The plate closes the top of a small humanoid robot's torso frame and carries its head; 500 are needed a year. Measured from the middle between the two side plates, on their top edges, with x sideways and y backward: the side plates are 8 mm thick, 208 mm apart over their outer faces, and have M4 threads in those edges at y = ±19; the neck post stands at y = 7 with a 56 mm flange, a 30 mm spigot and four holes on a 44 mm circle; a depth camera hangs below from threads at x = ±22.5, y = −45; the collar's bosses land at x = ±50, y = 17; and a 36 mm loudspeaker hangs at x = 62, y = 0. In a fall the head may take 1,000 N sideways, 130 mm above the plate, and the covers leave room for 230 × 110 mm, 15 mm downward; but the shoulder drives, 60 mm across and centred on y = 0, reach in to x = ±87.5 and up to 4 mm below the side plates' top edges.

The fall decides the section: 1,000 N × 0.13 m puts 130 N m into the middle of a plate held at both ends, so each side starts with 65 N m. A flat 5 mm plate would be springy under the head. I mill two ribs, 5 mm wide and 9 mm deep, into the underside from x = −85 to 85. Beside the post's flange they raise the second moment of area about six times, to 5,000 mm⁴, and the stress there is about 95 MPa, low for 7075.

Milling from plate gives ribs and bores in two set-ups, and 500 a year doesn't call for a casting. The post's spigot sits in a 30 mm bore, which takes the side force off its screws. Side-plate and camera screws are countersunk, so the top stays flat. The side-plate screws' countersinks are 8.96 mm wide and centred 4 mm inside the side plates' outer faces, so in a plate that ended flush with those, at 208 mm, they would break out through the end faces by 0.5 mm. I make the plate 211 mm long, which leaves 1 mm of metal there. The outline narrows toward the side plates, and two windows and the loudspeaker's opening take out more metal.

The part in CadQuery (millimetres):

```python
"""Top plate. The brief's datum lies at (0, -5, 430) here; z points up."""

import cadquery as cq

SHOULDER_Y = -5
SHOULDER_Z = 396
SIDES = {1: "left", -1: "right"}
CLEAR = {2: 2.4, 2.5: 2.9, 3: 3.4, 4: 4.5, 5: 5.5, 6: 6.6}
SUNK_HEAD = 2.24  # ISO 10642, times the thread
LEAD_IN = 0.5


class COLLAR:
    bosses = [(50, 12), (-50, 12)]  # where they land on this plate


class RIBS:
    t = 5  # thickness
    top = 9  # height of the two ribs under this plate
    top_ys = (-30, 15)  # their front faces
    top_half = 85  # half their length


class SIDE:
    x = 96
    t = 8
    neck = 25
    top = 34
    top_screws = (-19, 19)


class TOP:
    t = 5
    front = -58
    back = 36
    half = 46
    past = 1.5  # how far the ends reach beyond the side plates, to close the countersinks


class POST:
    y = 2
    d = 30
    screw_r = 22


class CAMERA:
    y = -50
    screw_x = 22.5


class SPEAKER:
    d = 36
    at = (62, -5)


TOP_Z = SHOULDER_Z + SIDE.top


def oblong(x0, x1, y0, y1, r, z0, z1):
    """A block between two heights, with its upright edges rounded."""
    return (
        cq.Workplane("XY", origin=(x0, y0, z0))
        .box(x1 - x0, y1 - y0, z1 - z0, centered=False)
        .edges("|Z")
        .fillet(r)
    )


CAMERA_SCREWS = [(k * CAMERA.screw_x, CAMERA.y) for k in SIDES]


def on_sides(ys):
    return [(k * (SIDE.x + SIDE.t / 2), SHOULDER_Y + y) for k in SIDES for y in ys]


POST_SCREWS = [(POST.screw_r, POST.y), (0, POST.y + POST.screw_r), (-POST.screw_r, POST.y), (0, POST.y - POST.screw_r)]

t, y, half = TOP, SHOULDER_Y, SIDE.x + SIDE.t + TOP.past
right = [(t.half - 10, t.front), (t.half + 8, y - 30), (half, y - SIDE.neck), (half, y + SIDE.neck), (t.half + 10, t.back - 8), (20, t.back)]

part = (
    cq.Workplane("XY", origin=(0, 0, TOP_Z))
    .polyline(right + [(-px, py) for px, py in right[::-1]])
    .close()
    .extrude(t.t)
    .edges("|Z and (not (<X or >X or <Y))")
    .fillet(20)
    .edges("|Z and (<X or >X)")
    .fillet(4)
    .edges("|Z and <Y")
    .fillet(6)
)

for y0 in RIBS.top_ys:
    part = part.union(oblong(-RIBS.top_half, RIBS.top_half, y0, y0 + RIBS.t, 1, TOP_Z - RIBS.top, TOP_Z))

part = part.cut(oblong(-90, -42, y - 14, y + 10, 8, TOP_Z, TOP_Z + t.t))
part = part.cut(oblong(-38, 38, -45, -33, 5.5, TOP_Z, TOP_Z + t.t))

result = (
    part.copyWorkplane(cq.Workplane("XY", origin=(0, 0, TOP_Z + t.t)))
    .pushPoints([(0, POST.y)])
    .cskHole(POST.d, POST.d + 2 * LEAD_IN, 90, depth=t.t)
    .pushPoints([SPEAKER.at])
    .hole(SPEAKER.d - 10, depth=t.t)
    .pushPoints(on_sides(SIDE.top_screws))
    .cskHole(CLEAR[4], SUNK_HEAD * 4, 90, depth=t.t)
    .pushPoints(CAMERA_SCREWS)
    .cskHole(CLEAR[3], SUNK_HEAD * 3, 90, depth=t.t)
    .pushPoints(POST_SCREWS)
    .hole(4, depth=t.t)
    .pushPoints(COLLAR.bosses)
    .hole(3, depth=t.t)
)
```
